A roof seamer folds a standing seam in steps as it rolls along. This roller does the second step: the flange's hanging lip arrives turned in by 28° from vertical and must leave at 60°.

Heights are above the underside of the roof pan; radii are from the roller's upright axis.

- Seam: web face 30 mm from the axis, flange reaching 11.4 mm out from that face (to radius 18.6), its underside at 23.8, lip 8.5 mm long, sheet 0.6 mm coated steel.
- Bearing: double-row, 10 × 26 × 12 mm, from 9 to 21, on a fixed axle. Below it the axle has a head 15 mm across, down to 5. Above it is a 14.5 mm spacer.
- The bar that carries the axle begins at 27.
- Neighbouring roller: radius 23.8, axis 56 mm away.
- Push from the web: 475 N, 700 N over a clip. The lip presses the roller downward.
- 166 rpm. It should be light, as the tool is carried up ladders.
- 400 a year.

A lip at 60° from vertical lies 30° from the flange, so the working face is a cone at 30°. It rises from radius 30 at height 16.6 to radius 16 at 24.7. Below it, a straight rim of 30 mm radius runs on the web.

Sheet slides on the cone as it folds, so the roller is turned from 42CrMo4 and hardened. The bearing seat is ground afterwards to 25.99 mm for a light press.

The lip pushes the roller down, so the shoulder lies above the bearing and rests on its outer ring. The shoulder's 22 mm opening clears the axle's spacer. A 4 mm recess underneath takes the axle's head, which ends level with the rim at height 5.

A ring groove between radii 17 and 24 is milled from below. It removes about 50 g and leaves 3.5 mm of steel under the cone at its thinnest.

The part in CadQuery (millimetres):

```python
"""Tuck roller."""

import cadquery as cq

LEAD = 0.5  # lead-in chamfer
SEAT = 0.01  # a bearing's ring sits this tight on its shaft (k5) or in its housing (N7)
B3000 = (10, 26, 12)
FORM_D = 60
ROLLER_Z = 5
BEARING_TOP = 21  # of the forming rollers' bearings
FORM_R, FORM_LIP_D, FORM_RECESS_D, FORM_RECESS = FORM_D / 2, 22, 52, 4
HOLLOW_R, HOLLOW_TOP = (17, 24), 16  # the ring groove between hub and rim
FORM_OUTLINE = [(FORM_R - 1, ROLLER_Z), (FORM_R, ROLLER_Z + 1), (FORM_R, 16.6), (16, 24.7)]  # to 60 degrees

# Half section, with the rim's underside at z = 0. The bearing's shoulder takes the seam's thrust: it lies above the bearing.
foot, top, seat, lip = FORM_OUTLINE[0][1], FORM_OUTLINE[-1][1], (B3000[1] - SEAT) / 2, FORM_LIP_D / 2
inside = [
    (lip, top),
    (lip, BEARING_TOP),
    (seat, BEARING_TOP),
    (seat, foot + FORM_RECESS + LEAD),
    (seat + LEAD, foot + FORM_RECESS),
    (FORM_RECESS_D / 2 - 2, foot + FORM_RECESS),
    (FORM_RECESS_D / 2, foot),
]

roller = (
    cq.Workplane("XZ")
    .polyline([(r, z - foot) for r, z in [*FORM_OUTLINE, *inside]])
    .close()
    .revolve(360, (0, 0, 0), (0, 1, 0))
)
hollow = cq.Workplane("XY").circle(HOLLOW_R[1]).circle(HOLLOW_R[0]).extrude(HOLLOW_TOP - ROLLER_Z)

result = roller.cut(hollow)
```
